Design the shell between chassis and top cover; 50,000 a year. Datum: floor under the robot's centre, x right, y forward, z up.

- Chassis rim: z 24, radius 164 behind, 156 in front. Screw towers, faces z 61: (±24, 144.5), (±104, 104), (±149, -14), (±127, -87), (±102, -113).
- Cover: underside z 76; screw bosses down to z 70 at (±112, 86), (±149, -32), (±112, -98).
- Lidar: 56 mm head turning at (0, 20); ears, top z 67, at (±27, 48), (±26, -18). Four cap posts on radius 33.3, at 45°. A belt at z 70.5 drives the head from a motor at (0, -25); leads pass beside it and must stay off it.
- Key board: top z 69, screws (12, 109), (-12, 88.2); plungers (±14, 97); light (0, 115).
- Drawer: 176 wide, top z 73.5, leaves rearward. Its latch nose, 14.4 wide, rises at y -152.4 to -148.8 and holds it here.
- Brush tray stops at z 48.5, above (-36, -20) and (45, -20).
- Bumper: pegs (±88, z 27), spring (0, z 34), lead (37, z 48) pass the front wall; rim ends slide at z 78.8, (±155, 14).
- Air passes through each side near y -69, z 52; 310 mm² duct.

Most of this part is places to hold other things, so I start with a plain ABS moulding, 2 mm thick in deck and wall, and hang the bosses from the deck. They then leave the mould in one direction. The wall leans 1 degree for the same reason.

The drawer's opening is 178 mm wide and stops under the deck, which stays whole above it. The latch comes up through a 16 mm wide slot and bears on its rear edge, with over 10 mm of deck behind it to take a tug.

Each side has 24 slots of 7.4 x 2.8 mm. At 19 mm² each they give 457 mm², half as much again as the duct, so the slots aren't the narrowest place. Slides core them.

A thin collar rises round the lidar's head to z 81, with about 1 mm of gap, and keeps dust out. Notches in the lower edge pass the bumper's pegs, spring and lead, so no slides are needed there. Two ribs end at z 78.3, just under its rim.

The part in build123d (millimetres):

```python
"""Upper frame. Side wall and deck."""

import math
from functools import cache
from build123d import *

WALL = 2
DRAFT, DEEP_DRAFT = 1, 0.6
SHUT_OFF = 3  # slope of the faces on which cavity and core shut
COVE, RIB_COVE = 1, 0.8  # radius of the inside corners between walls, and of those at ribs and thin walls
PILOT, CLEAR, BOSS = 2.3, 3.2, 6.6  # for 2.9 thread-forming screws
SMALL_PILOT, SMALL_CLEAR, SMALL_BOSS = 1.75, 2.4, 5.2  # for 2.2 thread-forming screws
BODY_R, FRONT_R = 164, 156  # rear half; front half, behind the bumper
NOTCH = 158.5  # x + y along the slanted faces behind the bumper's ends
SEAM = 24
CEILING = 74
DECK = 76
TOP = 80
KEY_Y = 97
KEY_PITCH = 28
LIGHT_D, LIGHT_Y = 2, 115
TOWERS = [(24, 144.5), (104, 104), (149, -14), (127, -87), (102, -113)]  # shell screws, each side
TOWER_TOP = 62
COVER_SCREWS = [(112, 86), (149, -32), (112, -98)]  # each side
COVER_BOSS_Z = 70
RIB = 1.4
VENT_Y, VENT_Z, VENT_PITCH, VENT_ROW, VENT_L, VENT_H = -57.5, 36.5, 9, 4.4, 7.4, 2.8  # grilles: exhaust on the left, cooling on the right
VENT_COLUMNS, VENT_ROWS = 3, 8
LIDAR = (0, 20)
CAP_POST_R = 33.3
HEAD_D = 56
LIDAR_Z = 65
LIDAR_EARS = [(27, 48), (26, -18)]  # each side
LIDAR_C = 45
FENCE_X, FENCE_Z = 32, 68  # ribs that keep the leads off the belt
LIP_Z = 78.8  # underside of the rim: it passes over the cover's bevel, with 4 mm of room for a hit from the side
GLIDE_X, GLIDE_Y, GLIDE_W, GLIDE_TOP = (153, 157.5), 14, 2.6, LIP_Z - 0.5  # ribs of the frame on which the rim's ends slide
WINDOW_Z = 48
BUMP_SWITCH = (84, 113)
STRIP_SOCKET_X = 37
LEAF_Z = 34
ROLLER = (-20, 20)
TRAY_STOPS = (-36, 45)
BAY_X = 88
LATCH_Y = -148.6
LATCH_Z = 57.3
LATCH_NOSE = 4
BOARD_T = 1.6
KEY_BOARD_Z = 67.4
KEY_SCREWS = [(12, 109), (-12, 88.2)]
SIDE = Plane.YZ.location  # for the vent slots, which run sideways through the wall: their x, y, z are the robot's y, z, x


def polar(r, angle, at=(0, 0)):
    return at[0] + r * math.cos(math.radians(angle)), at[1] + r * math.sin(math.radians(angle))


def lean(height, draft=DRAFT):
    return height * math.tan(math.radians(draft))


def pairs(places):
    return [(side * x, y) for side in (1, -1) for x, y in places]


def rect(x0, x1, y0, y1, r=0):
    with BuildSketch() as sketch:
        with Locations(((x0 + x1) / 2, (y0 + y1) / 2)):
            RectangleRounded(abs(x1 - x0), abs(y1 - y0), r) if r else Rectangle(abs(x1 - x0), abs(y1 - y0))
    return sketch.face()


def outline(*points, r=0):
    """A polygon through points that run anticlockwise."""
    with BuildSketch() as sketch:
        Polygon(*points, align=None)
        if r:
            fillet(sketch.vertices(), r)
    return sketch.face()


def slot(length, width, at=(0, 0), turn=0):
    with BuildSketch() as sketch:
        with Locations(at):
            SlotOverall(length, width, rotation=turn)
    return sketch.face()


def pad(sketch, z0, z1, draft=DRAFT):
    """The sketch at z0, extruded to z1; its sides lean in by the draft."""
    with BuildPart() as feature:
        extrude(sketch, abs(z1 - z0), dir=(0, 0, 1), taper=draft)
    return Pos(0, 0, z0) * (feature.solid() if z1 > z0 else feature.solid().mirror(Plane.XY))


def block(x0, x1, y0, y1, z0, z1, r=0, draft=DRAFT):
    return pad(rect(x0, x1, y0, y1, r), z0, z1, draft)


def box(x0, x1, y0, y1, z0, z1, r=0):
    return block(x0, x1, y0, y1, z0, z1, r, 0)


def post(d, z0, z1, at=(0, 0), draft=DRAFT):
    """A round boss or core of diameter d at z0, which leans in toward z1."""
    base, height = Plane((*at, z0), z_dir=(0, 0, z1 - z0)), abs(z1 - z0)
    return Solid.make_cone(d / 2, d / 2 - lean(height, draft), height, base) if draft else Solid.make_cylinder(d / 2, height, base)


def pin(d, z0, z1, at=(0, 0)):
    return post(d, z0, z1, at, 0)


def pilot(d, mouth, bottom, at=(0, 0)):
    """A cored hole for a thread-forming screw or a pin, d at its mouth."""
    return post(d, mouth, bottom, at, 0.5)


def turned(*profile, at=(0, 0)):
    """A profile of (r, z) points, revolved about z."""
    with BuildPart() as feature:
        with BuildSketch(Plane.XZ):
            Polygon(*profile, align=None)
        revolve(axis=Axis.Z)
    return Pos(*at) * Rot(0, 0, -90) * feature.solid()


def both(*features):
    return [*features, *(f.mirror(Plane.YZ) for f in features)]


def join(*features):
    add(list(features))


def cut(*features):
    add(list(features), mode=Mode.SUBTRACT)


def trimmed(feature, within=None, less=()):
    with BuildPart() as result:
        add(feature)
        if within:
            add(within, mode=Mode.INTERSECT)
        if less:
            cut(*less)
    return result.part


def merged(*features):
    with BuildPart() as result:
        join(*features)
    return result.part


def domed(feature, rim, r=COVE):
    """The feature with all its corners rounded but those of its open end, at the height rim."""
    normals = {}
    with BuildPart() as result:
        add(feature)
        for face in result.faces():
            for edge in face.edges():
                normals.setdefault(edge, []).append(face.normal_at(edge @ 0.5))
        fillet([edge for edge, n in normals.items() if n[0].get_angle(n[-1]) > 10 and abs(edge.center().Z - rim) > 0.001], r)
    return result.part


def standing(feature, ground, r=COVE):
    """A wall, rib or boss with a radius round its foot, where it leaves the ground."""
    with BuildPart() as result:
        add(ground)
        add(feature)
        fillet(result.edges(Select.NEW), r)
        cut(ground)
    return result.part


def footed(feature, z, r=COVE):
    """The same on a level floor at z, or under it."""
    way = math.copysign(1, feature.center().Z - z)
    return standing(feature, box(-300, 300, -300, 300, z - way * r / 20, z - way * 20), r)


def join_coved(*features, under=TOP):
    """Joins the features, with a radius wherever they meet the piece under the given height."""
    join(*features)
    fillet([edge for edge in edges(Select.NEW) if edge.center().Z < under], COVE)


def plan(rear, front, z0, z1, inset=0, bevel=()):
    """The body's plan: a front and a rear half, each revolved from its profile, with a slanted face at each side between them;
    bevel is the width and height of a chamfer along the top of those faces."""
    reach = NOTCH - inset * math.sqrt(2)
    with BuildPart() as behind:
        add(pad(outline((12 - reach, 12), (-200 - reach, -200), (200 + reach, -200), (reach - 12, 12)), z0, z1, DRAFT if abs(z1 - z0) > 3 else 0))
        if bevel:
            top = behind.faces().sort_by(Axis.Z)[-1]
            chamfer(top.edges(), *bevel, reference=top)
    solid = lambda profile: turned((0, profile[0][1]), *profile, (0, profile[-1][1]))
    return merged(solid(front), trimmed(solid(rear), behind.part))


def frame_plan(inset):
    top, drawn_in = DECK - inset, lean(DECK - inset - SEAM)
    return plan([(BODY_R - inset, SEAM), (BODY_R - inset - drawn_in, top)], [(FRONT_R - inset, SEAM), (FRONT_R - inset - drawn_in, top)], SEAM, top,
                inset)


@cache
def frame_room():
    return frame_plan(WALL)


def frame_notches():
    """Openings in the side wall's lower edge for the bumper's pegs, spring and lead."""
    return [*both(block(BUMP_SWITCH[0], BUMP_SWITCH[0] + 8, 118, 140, SEAM, SEAM + 7, draft=2 * SHUT_OFF)),
            block(-6.5, 6.5, 150, 160, SEAM, LEAF_Z + 2, draft=SHUT_OFF),
            block(STRIP_SOCKET_X - 8, STRIP_SOCKET_X + 8, 142, 160, SEAM, WINDOW_Z + 8, draft=SHUT_OFF)]


def drawer_opening():
    return block(-BAY_X - 1.1, BAY_X + 1.1, -200, -100, SEAM, CEILING, draft=DEEP_DRAFT)


def vents():
    return [SIDE * pad(slot(VENT_L, VENT_H, (VENT_Y - VENT_PITCH * (k + row % 2 / 2), VENT_Z + VENT_ROW * row)), 132, 170, 0)
            for row in range(VENT_ROWS) for k in range(VENT_COLUMNS)]


def cap_posts():
    return [polar(CAP_POST_R, 45 + 90 * k, LIDAR) for k in range(4)]


def latch_faces(z):
    """The rear and the front face of the latch's nose at a height."""
    taper = lean(z - LATCH_Z, DEEP_DRAFT)
    return LATCH_Y - LATCH_NOSE + taper, LATCH_Y - taper


with BuildPart() as frame:
    add(frame_plan(0))
    join_coved(*both(block(*GLIDE_X, GLIDE_Y - GLIDE_W / 2, GLIDE_Y + GLIDE_W / 2, SEAM, GLIDE_TOP, draft=DEEP_DRAFT)))
    cut(domed(frame_room(), SEAM), drawer_opening(), *frame_notches())
    cut(*both(*vents()))
    hanging = [*(post(BOSS, CEILING + 1, TOWER_TOP - 1, at) for at in pairs(TOWERS)),
               *(post(9.8, CEILING + 1, COVER_BOSS_Z - WALL, at) for at in pairs(COVER_SCREWS)),
               *(post(BOSS, CEILING + 1, LIDAR_Z + WALL, at) for at in pairs(LIDAR_EARS)),
               *(post(SMALL_BOSS, CEILING + 1, KEY_BOARD_Z + BOARD_T, at) for at in KEY_SCREWS),
               *both(block(FENCE_X, FENCE_X + RIB, LIDAR[1] - LIDAR_C - 13, LIDAR[1] + 20, CEILING + 1, FENCE_Z)),
               *(block(x - 1.1, x + 1.1, ROLLER[0] - 6, ROLLER[0] + 5, CEILING + 1, 48.5) for x in TRAY_STOPS)]  # upper stops of the brush tray
    join(*(footed(feature, CEILING, RIB_COVE) for feature in hanging))
    join_coved(post(HEAD_D + 4.6, CEILING + 1, TOP + 1, LIDAR))  # dust collar round the lidar's head
    cut(*(pin(5.6, DECK, DECK + COVE, at) for at in cap_posts()))
    cut(*(pilot(PILOT, TOWER_TOP - 1, CEILING, at) for at in pairs(TOWERS)), *(pin(PILOT, LIDAR_Z, DECK, at) for at in pairs(LIDAR_EARS)),
        *(post(BOSS + 0.4, DECK, COVER_BOSS_Z, at) for at in pairs(COVER_SCREWS)),
        *(pin(CLEAR, COVER_BOSS_Z - WALL, COVER_BOSS_Z, at) for at in pairs(COVER_SCREWS)),
        *(pin(SMALL_PILOT, KEY_BOARD_Z, DECK, at) for at in KEY_SCREWS), *(pin(SMALL_CLEAR, CEILING, DECK, at) for at in cap_posts()),
        post(HEAD_D + 2.2, CEILING, TOP + 1, LIDAR), pad(slot(KEY_PITCH + 13, 12, (0, KEY_Y)), CEILING, DECK, 0),
        pin(LIGHT_D + 0.4, CEILING, DECK, (0, LIGHT_Y)),
        box(-8, 8, latch_faces(CEILING)[0], LATCH_Y + 1, CEILING, DECK))

result = frame.part
```
